A robot's head nods by ±15 degrees on a level pin. Two identical plates, 25 mm apart, join its drive, its pin and its face. Sixty plates a year.

Origin on the pin's axis; first number rearward, second up, in mm:
- Pin bush at 0, 0: 11 mm seat, 2 mm long.
- Drive block between the plates: M3 screws at -11.0, 18.2 and 8.5, 22.3. Its 3 mm dowels stand 2 mm proud at -5.6, 19.3 and 14.4, 23.6. The first sets the gear mesh; their spacing can be 0.1 mm out.
- Face lug outside: one M3 screw shares the hole at -11.0, 18.2, another comes at -17.5, 7, with no room for a loose nut.
- Angle sensor: M2 screws at 0, ±20.
- Below -4 the plate swings inside a 53 mm neck tube.
- The gear pushes each plate with up to 77 N along the dowels' line. The head weighs about 0.7 kg.

Everything here lies in one plane, so a flat laser-cut plate of 2 mm 5052-H32 does the job. Its thickness matches the bush and the dowels.

The mesh depends on the distance from pin to drive, so the 11 mm bush seat and the first dowel's hole, 3.02 mm, are reamed in one jig. The second dowel gets a milled slot, 3.05 x 3.65 mm, lying along the dowels' line. It stops the block from turning but accepts 0.1 mm of spacing error. The round dowel then takes the gear's push: 77 / (3 x 2) = 13 MPa on the hole's wall.

A self-clinching M3 nut sits in a 4.2 mm hole for the lower face screw. The sensor's M2 holes are tapped in the plate.

The outline follows the holes, about 42 x 53 mm, and narrows to a 10 mm wide foot below, so it swings freely in the neck tube.

The model, in CadQuery:

```python
"""Head plate. Drawn with x rearward and y up, from the pin's axis"""

import math
import cadquery as cq

RUN = 0.05
SEAT_UNDER = 0.02
PLATE = 2
CLEAR = {2: 2.4, 2.5: 2.9, 3: 3.4, 4: 4.5, 5: 5.5}
CLINCH_D = 4.2
SHAFT_D = 12
PIN_D = 8
BUSH = {SHAFT_D: (15, 20), PIN_D: (11, 15)}
POT_EAR = 20
MODULE = 1
WORM_D = 12
HELIX = math.degrees(math.asin(MODULE / WORM_D))
CARRIER_SCREWS = (-7, 13)
CARRIER_DOWELS, CARRIER_DOWEL = (-1.5, 19), (3, 6)  # they set the centre distance: tight in the carrier, a slip fit in plate or beam
DOWEL_SLOT_PLAY = 0.6  # the dowel at the mesh stands in a hole; the one toward the motor in a slot along the worm, so much longer than wide
TEETH = {"pitch": 60, "large": 40, "small": 28}
NOD_TILT = 12
LUG_SCREW = (-17.5, 7)


def cos(angle):
    return math.cos(math.radians(angle))


def pitch_r(teeth, module=MODULE, helix=0):
    return teeth * module / cos(helix) / 2


def centre_distance(teeth):
    return pitch_r(teeth, helix=HELIX) + WORM_D / 2


DOWEL_SLIP_D = CARRIER_DOWEL[0] + SEAT_UNDER
DOWEL_SLOT_D = CARRIER_DOWEL[0] + RUN
WORM_Y = centre_distance(TEETH["small"])
near, far = CARRIER_DOWELS

p = (
    cq.Workplane("XY")
    .polyline([(-5, -24.5), (5, -24.5), (12, -4), (20.5, 29.5), (-17, 24), (-22.5, 11), (-22.5, 2.5), (-12, -4)])
    .close()
    .extrude(PLATE)
    .edges("|Z")
    .fillet(3)
    .pushPoints([(0, 0)])
    .circle(BUSH[PIN_D][0] / 2)
    .cutThruAll()
    .pushPoints([LUG_SCREW])
    .circle(CLINCH_D / 2)
    .cutThruAll()
    .pushPoints([(0, -POT_EAR), (0, POT_EAR)])
    .circle(2 / 2)
    .cutThruAll()
)

# The worm unit's screws and dowels, in its tilted frame
nod_unit = cq.Workplane("XY").transformed(rotate=(0, 0, NOD_TILT))
p = (
    p.copyWorkplane(nod_unit)
    .pushPoints([(x, WORM_Y) for x in CARRIER_SCREWS])
    .circle(CLEAR[3] / 2)
    .cutThruAll()
    .pushPoints([(near, WORM_Y)])
    .circle(DOWEL_SLIP_D / 2)
    .cutThruAll()
    .pushPoints([(far, WORM_Y)])
    .slot2D(DOWEL_SLOT_PLAY + DOWEL_SLOT_D, DOWEL_SLOT_D)
    .cutThruAll()
)

result = p
```
